Two of these carry and drive a small classroom robot car, so 200,000 are needed a year. Take the end of the axle as datum and measure inboard.

- Axle: 5.4 across with flats 3.7 apart, true to size over its last 3.7.
- Screw into the axle's end: 2.2 x 7, head 4.2; it needs at least 4 mm of bite.
- Tyre: silicone O-ring 31.5 x 2.65, which must sit at about 41 outside diameter and not roll off.
- The chassis edge comes within reach of the tyre, 3.6 inboard. The gearbox has a stud 8.6 inboard.
- Load 0.5 N on the floor, 40 N mm when a pupil holds the wheel.

The tyre sets the rim. Stretched by about 13 % at the middle of its section, the O-ring sits on a 36.1 mm root, in a round groove 1.1 mm deep, and nearly half of its section is held sideways. Two slides form the groove, and the rest opens along the axle. ABS is stiff enough and moulds cleanly.

The back is flat and lies 3 mm inboard of the axle's end. With a 3.6 mm rim the tyre's inner side comes 2.45 mm inboard, which leaves a little over 1 mm to the chassis.

The hub is 7.6 mm across and 5.4 mm high. Its pocket is 3 mm deep with 0.12 mm of play on the axle's section and a chamfered mouth. The remaining 2.4 mm is clamped by the screw, which keeps 4.6 mm of bite.

The web is 1.4 mm, about the same as the wall under the groove, so web and rim cool evenly. The hub's end, 2.4 mm thick round the screw, cools last. Two crossed ribs, 1 mm wide, stiffen the web. Eight small hollow bosses stand on the outer face.

CAD program (CadQuery, mm):

```python
"""Wheel: z runs outboard from its flat back, which lies 3 mm inboard of the axle's end."""

import math
import cadquery as cq

DRAFT = 0.6  # on moulded walls; seats and short faces have none
SLOPE = math.tan(math.radians(DRAFT))
TYRE_BORE, TYRE_CORD = 36, 2.5  # an ISO 3601 O-ring 31.5 x 2.65 as it sits, stretched by an eighth
GROOVE_DEPTH, TYRE_SQUEEZE = 1.1, 0.1  # the groove's root is TYRE_SQUEEZE larger than the tyre's bore
RIM_D = TYRE_BORE + TYRE_SQUEEZE + 2 * GROOVE_DEPTH
RIM_BORE, RIM_W, WEB_T = 33.4, 3.6, 1.4
HUB_D, HUB_H, HUB_DEPTH, HUB_HOLE = 7.6, 5.4, 3, 2.4
BOSS_D, BOSS_HOLE, BOSS_RADII = 4, 2, (5.4, 10.8)
RIB_W, RIB_H = 1, 3
SHAFT_D = 5.4
SHAFT_FLATS = 3.7
SHAFT_PLAY = 0.12


def flatted(d, flats):
    return cq.Sketch().circle(d / 2).rect(d + 1, flats, mode="i")


def cone(r_bottom, r_top, height, z=0):
    return cq.Solid.makeCone(r_bottom, r_top, height, pnt=cq.Vector(0, 0, z))


bosses = [(r * math.cos(k * math.pi / 2), r * math.sin(k * math.pi / 2)) for r in BOSS_RADII for k in range(4)]

dish_depth = RIM_W - WEB_T
dish = cone(RIM_BORE / 2 - dish_depth * math.tan(math.radians(3)), RIM_BORE / 2, dish_depth, WEB_T)
groove = cq.Solid.makeTorus(
    (TYRE_BORE + TYRE_CORD + TYRE_SQUEEZE) / 2, TYRE_CORD / 2, cq.Vector(0, 0, RIM_W / 2), cq.Vector(0, 0, 1)
)
wheel = (
    cq.Workplane("XY")
    .circle(RIM_D / 2)
    .extrude(RIM_W)
    .cut(cq.Workplane(obj=dish))  # dished face
    .edges(cq.selectors.NearestToPointSelector((0, 0, WEB_T)))
    .fillet(0.5)
    .cut(cq.Workplane(obj=groove))  # groove for the tyre
)

web = cq.Workplane("XY", origin=(0, 0, WEB_T))
wheel = wheel.union(web.rect(RIM_BORE + 1, RIB_W).extrude(RIB_H - WEB_T))
wheel = wheel.union(web.rect(RIB_W, RIM_BORE + 1).extrude(RIB_H - WEB_T))

hub = cone(HUB_D / 2, HUB_D / 2 - SLOPE * HUB_H, HUB_H - WEB_T, WEB_T)
boss = cone(BOSS_D / 2, BOSS_D / 2 - SLOPE * HUB_H, HUB_H - WEB_T, WEB_T)
boss_hole = cone(BOSS_HOLE / 2 - SLOPE * HUB_H, BOSS_HOLE / 2, HUB_H)
wheel = (
    wheel.union(cq.Workplane(obj=hub))
    .union(cq.Workplane("XY").pushPoints(bosses).eachpoint(boss))
    .cut(cq.Workplane("XY").pushPoints(bosses).eachpoint(boss_hole))
)

shaft = flatted(SHAFT_D + SHAFT_PLAY, SHAFT_FLATS + SHAFT_PLAY)
lead_in = flatted(SHAFT_D + 0.8, SHAFT_FLATS + 0.8)
wheel = (
    wheel.cut(cq.Workplane("XY").placeSketch(shaft).extrude(HUB_DEPTH))
    .cut(cq.Workplane("XY").placeSketch(lead_in).extrude(0.4, taper=45))  # lead-in
    .cut(cq.Workplane("XY").circle(HUB_HOLE / 2).extrude(HUB_H))
)

result = wheel
```
